Inside a trumpet's first piston, an airtight passage must join two side mouths. The piston is a stainless tube, 16.97 mm outside and 15.7 mm inside. Heights are from its lower rim: one mouth is centred at 40.0 mm, facing 0 degrees and set 1 mm off the axis, toward 90 degrees (angles run anticlockwise, seen from above); the other is at 49.8 mm, facing 215 degrees. The side holes are 12.1 mm in diameter and are bored along whatever line the passage takes. A hollow plug sits in the piston from 58 mm up, and another passage crosses below, with its middle at 31.5 mm. The tubes outside have an 11.7 mm bore. The passage carries wet breath at 7 kPa, and its ends must finish flush with the ground piston. 4,000 a year.

The bore should stay close to 11.7 mm, yet the tube must pass 12.1 mm holes. A 12 mm tube with a 0.3 mm wall gives 11.4 mm, and leaves 0.05 mm all round for brazing.

The passage turns about 37 degrees within a 15.7 mm space. A ready-bent tube would be hard to get in, and a straight one of 12 mm would jam, since the two holes slant different ways. So a straight piece of soft copper, 10 mm outside with a 0.36 mm wall, is pushed through and balled out to 12 mm in place; soft copper stretches by the 20% that this takes. The two straight runs meet in a rounded knee 47 mm above the rim, 1.1 mm off the axis. There it clears both the plug above and the passage below. The ends are left long, brazed, and ground flush with the piston.

The model, in FreeCAD:

```python
"""First top liner. z = 0 lies 24 mm below the piston's lower rim, and x points to 0 degrees."""

import FreeCAD as App
import Part
from FreeCAD import Vector
from math import cos, radians, sin, sqrt

GAP = 0.05
STROKE = 17
CASING_BORE = 17
LOOP_Z, LOOP_SPAN, INLET_Z, OUTLET_Z, FIRST_LOW_Z, SECOND_Z, SECOND_SPAN = 36, 20, 46, 37, 42, 38, 19
LOW_LINK_Z, HIGH_LINK_Z, LINK_Y = 34, 47, 1  # between the casings
KNUCKLE_R, KNUCKLE_LEAD, KNUCKLE_TURN, WIDE_TURN = 20, 10.8, 35, 70
INLET_TURN = 80
SECOND_PORT = -102


def reach(lead, radius, turn):
    """Where a knuckle's bend ends, seen from its casing's axis: along its tube, and to the side."""
    return lead * cos(radians(turn)) + radius * sin(radians(turn)), lead * sin(radians(turn)) + radius * (1 - cos(radians(turn)))


KNUCKLE_Y, WIDE_Y = (reach(KNUCKLE_LEAD, KNUCKLE_R, turn)[1] for turn in (KNUCKLE_TURN, WIDE_TURN))
FIRST_HIGH_Z = FIRST_LOW_Z + sqrt(LOOP_SPAN**2 - (WIDE_Y - KNUCKLE_Y) ** 2)
PORTS = (  # lower and upper through port, then lower and upper loop port
    ((180 - KNUCKLE_TURN, OUTLET_Z), (0, HIGH_LINK_Z), (180 + WIDE_TURN, FIRST_LOW_Z), (180 + KNUCKLE_TURN, FIRST_HIGH_Z)),
    ((0, LOW_LINK_Z), (180, HIGH_LINK_Z), (SECOND_PORT, SECOND_Z), (SECOND_PORT, SECOND_Z + SECOND_SPAN)),
    ((180, LOW_LINK_Z), (-INLET_TURN, INLET_Z), (KNUCKLE_TURN, LOOP_Z), (KNUCKLE_TURN, LOOP_Z + LOOP_SPAN)))
PISTON_D = CASING_BORE - 0.03
PISTON_Z1 = 85
LINER_D, LINER_T = 12, 0.3
KNEES = (  # where the two halves of each liner meet
    ((0.5, 1, 40.5), (-0.5, 1.5, 55.5), (1, 0.5, 71)),
    ((1, 1, 36.5), (1, 0.5, 55), (1, 0, 69)),
    ((-0.5, 0, 39.5), (0.5, 1, 55), (0.5, -0.5, 69.5)))


def polar(radius, angle):
    return Vector(radius * cos(radians(angle)), radius * sin(radians(angle)), 0)


def mouth(n, k):
    """On the axis of port k of casing n, half a piston's width out."""
    angle, z = PORTS[n][k]
    return Vector(0, LINK_Y * (angle % 180 == 0), z) + polar(PISTON_D / 2, angle)


def passage(n, k):
    """The directions of the two halves of passage k, from its knee toward each mouth. The lowest passage leads straight on; the other two serve the loop when the piston is down."""
    low, high, loop_low, loop_high = (mouth(n, p) for p in range(4))
    up, knee = Vector(0, 0, STROKE), Vector(*KNEES[n][k])
    ends = ((low, high), (low + up, loop_low + up), (loop_high + up, high + up))[k]
    return [end - knee for end in ends]


def duct(n, k, d):
    knee = Vector(*KNEES[n][k])
    piece = Part.makeSphere(d / 2 + GAP / 2, knee)
    for direction in passage(n, k):
        piece = piece.fuse(Part.makeCylinder(d / 2, 2 * PISTON_D, knee, direction))
    return piece


n = 0
k = 2

liner = duct(n, k, LINER_D).cut(duct(n, k, LINER_D - 2 * LINER_T))
result = liner.common(Part.makeCylinder(PISTON_D / 2, PISTON_Z1)).removeSplitter()
Part.show(result)
```
